- Purpose: close the rear of a rack of five drawers, hold its shelves square and stop each drawer as it is pushed home.
- Datum: the shelves' front edge, underside of the lowest shelf, mid-plane.
- Shelves: six, ending at 363.2 mm, with side flanges 14 mm high whose outer faces are 136.6 mm apart. Five flanges rise from 0, 46.9, 93.8, 140.7 and 187.6 mm; the sixth hangs from 235 mm.
- Drawers: their flat tails must stop at 364 mm.
- Room: 140 mm wide, 240 mm high, and back to 368 mm.
- The rack stands on a flat freezer shelf.
- Load: full drawers of 1.23 kg pushed home by hand; sideways racking when the rack is carried.
- -80 °C to 121 °C, thaw water and ethanol.
- 1,000 needed a year.

A flat panel would stop the drawers, but it could not be lapped onto the shelves' flanges. Two side flanges make it a channel that grips the whole stack and keeps it from leaning sideways.

It is 0.8 mm 304 stainless steel, laser cut, brushed and bent twice on the brake. The inside width is 136.6 mm, to fit over the shelves, and the outside 138.2 mm. The 16 mm flanges lap the shelves by 14.4 mm, enough for two spot welds 6 mm apart on each.

The web's inner face lies at 364 mm and is plain, so each tail plate meets a flat stop. The panel starts 2 mm above the underside, so it cannot rock the rack on the freezer shelf, and ends level with the top at 235 mm.

CAD program (FreeCAD, mm):

```python
"""Back. Squares the frame and stops the drawers; its rear face is on x = 0."""

import FreeCAD as App
import Part
from FreeCAD import Vector

THIN = 0.5  # shelves, guides, drawers, dividers and label holders
THICK = 0.8  # uprights, back and lugs
CORNER_R = 1.5  # corners of blanks that a hand can meet
DENT_D, DENT_DEPTH = 3, 0.05  # what a welding electrode leaves; the blanks are plain
WIDTH, HEIGHT, LEVELS = 138.2, 235, 5
PITCH = (HEIGHT - THIN) / LEVELS
FLANGE = 14
BACK_FLANGE, BACK_Z = 16, 2
WELD_UP = 8  # above a shelf's underside
WELD_Z = [n * PITCH + WELD_UP for n in range(LEVELS)] + [HEIGHT - FLANGE / 2]
BACK_WELD_X = (5.5, 11.5)
Z_AXIS = Vector(0, 0, 1)


def channel(width, height, t):
    """Section of a U that stands on y = 0."""
    w = width / 2
    r = 2 * t  # outside of the bends
    c = w - r
    edges = [
        Part.makeLine(Vector(-w, height, 0), Vector(-w, r, 0)),
        Part.makeCircle(r, Vector(-c, r, 0), Z_AXIS, 180, 270),
        Part.makeLine(Vector(-c, 0, 0), Vector(c, 0, 0)),
        Part.makeCircle(r, Vector(c, r, 0), Z_AXIS, 270, 360),
        Part.makeLine(Vector(w, r, 0), Vector(w, height, 0)),
        Part.makeLine(Vector(w, height, 0), Vector(w - t, height, 0)),
        Part.makeLine(Vector(w - t, height, 0), Vector(w - t, r, 0)),
        Part.makeCircle(r - t, Vector(c, r, 0), Z_AXIS, 270, 360),
        Part.makeLine(Vector(c, t, 0), Vector(-c, t, 0)),
        Part.makeCircle(r - t, Vector(-c, r, 0), Z_AXIS, 180, 270),
        Part.makeLine(Vector(t - w, r, 0), Vector(t - w, height, 0)),
        Part.makeLine(Vector(t - w, height, 0), Vector(-w, height, 0)),
    ]
    return Part.Face(Part.Wire(edges))


section = channel(WIDTH, BACK_FLANGE, THICK)  # a plain web
section = section.rotated(Vector(0, 0, 0), Z_AXIS, 90).translated(Vector(0, 0, BACK_Z))
back = section.extrude(Vector(0, 0, HEIGHT - BACK_Z))

# the free corners of the flanges
corners = [
    e for e in back.Edges
    if abs(e.CenterOfMass.x + BACK_FLANGE) < 0.001 and e.Length < 2 * THICK
]
back = back.makeFillet(CORNER_R, corners)

dents = [
    Part.makeCylinder(DENT_D / 2, DENT_DEPTH, Vector(-x, y, z), Vector(0, 1, 0))
    for y in (-WIDTH / 2, WIDTH / 2 - DENT_DEPTH)
    for x in BACK_WELD_X
    for z in WELD_Z
]
back = back.cut(dents)

result = back
Part.show(result)
```
